This is the lower half of a clamp that holds a welding torch by its neck, 16 to 25 mm thick, and lets the torch lean at least 10 degrees either way along the seam by turning in a slit insulating bush of 10 mm bore, 20.5 mm deep, which a pinch screw then tightens to hold the angle. With x from the bush's axis and y up from its 20 mm flange, an insulating wall stands at x = −24, a hinged upper jaw with an 8.2 mm fork gap turns on a 4 mm pin at x = −17.3, y = 23.5, and a 6 mm swing bolt turns on a 3 mm pin at x = 21, y = 7.5 and pulls the jaws shut with up to 400 N. Torch and hose weigh 30 N, heat and spatter come from the arc, and 400 are needed a year.

Different necks must sit in the same middle plane, which a 90 degree vee gives. A 25 mm neck touches its flanks 8.8 mm from the middle, inside their 9.5 mm.

A 9.97 mm stem, 18 mm long, turns in the bush. With 30 N at the torch's axis, 22 mm above the flange, it sees about 7 MPa. The body is 22 mm wide and its front lies 21.8 mm from the stem, so a corner meets the wall only at 16 degrees.

The bolt pulls 21 mm from the vee. Even without the relief that the neck gives, 400 × 21 = 8,400 N·mm on the 6.2 mm left under the rounded vee makes 59 MPa, well within 6061-T6.

An 8 mm lug carries the hinge. An open 6.4 mm slot lets the bolt swing out. The profile is milled from the side, the lug and the flat round its foot from above, stem and slot from below.

CAD program (OpenSCAD, mm):

```openscad
// Fixed jaw. The bush's axis lies at x = 34, the top of its flange at y = -16.5.

$fn = 96;

eps = 0.01;
RUN = 0.03;  // play of a running fit, off the shaft
HOLDER_T = 8;
HOLDER_SEAT = -20;
TORCH_X = 34;
STEM_D = 10;
STEM_L = 19;
INSULATOR_T = 1.5;
LINER_T = 2;
LINER_X = HOLDER_T + LINER_T;
LINER_Y = HOLDER_SEAT + LINER_T;
JAW_W = 22;
JAW_X0 = LINER_X + 2.2;
JAW_X1 = 63;
JAW_FACE = 2.5;
JAW_VEE = 12;
JAW_BACK = 17;
HINGE_R = 4.5;
HINGE_PIN = 4;
LUG_W = 8;
HINGE_AT = [JAW_X0 + HINGE_R, 7];
BOLT_AT = [55, -9];
BOLT_PIN = 3;
BOLT_SLOT = 6.4;
VEE_R = 4.2;

base = LINER_Y + INSULATOR_T;
vee = JAW_VEE - JAW_FACE;

module hole(at, d) {
    translate(at)
        cylinder(d = d, h = JAW_W + 2 * eps, center = true);
}

// The open slot in a jaw's tail.
module bolt_slot(start) {
    rotate([90, 0, 0])
        linear_extrude(2 * JAW_BACK, center = true)
            hull()
                for (x = [BOLT_SLOT / 2, 2 * JAW_W - BOLT_SLOT / 2])
                    translate([start + x, 0])
                        circle(d = BOLT_SLOT);
}

module side() {
    offset(r = -VEE_R) offset(delta = VEE_R)
        polygon([
            [JAW_X0, base + 3],
            [JAW_X0 + 3, base],
            [JAW_X1, base],
            [JAW_X1, -JAW_FACE],
            [TORCH_X + vee, -JAW_FACE],
            [TORCH_X, -JAW_VEE],
            [TORCH_X - vee, -JAW_FACE],
            [JAW_X0, -JAW_FACE]
        ]);
}

// the hinge lug
module lug() {
    translate(HINGE_AT)
        circle(HINGE_R);
    translate([JAW_X0, -JAW_FACE - 1])
        square([2 * HINGE_R, HINGE_AT[1] + JAW_FACE + 1]);
}

difference() {
    union() {
        linear_extrude(JAW_W, center = true)
            side();
        linear_extrude(LUG_W, center = true)
            lug();
        translate([TORCH_X, base + eps, 0])
            rotate([90, 0, 0])
                cylinder(d = STEM_D - RUN, h = STEM_L - 1 + eps);
    }
    bolt_slot(BOLT_AT[0] - 6);
    hole(HINGE_AT, HINGE_PIN);
    hole(BOLT_AT, BOLT_PIN);
}
```
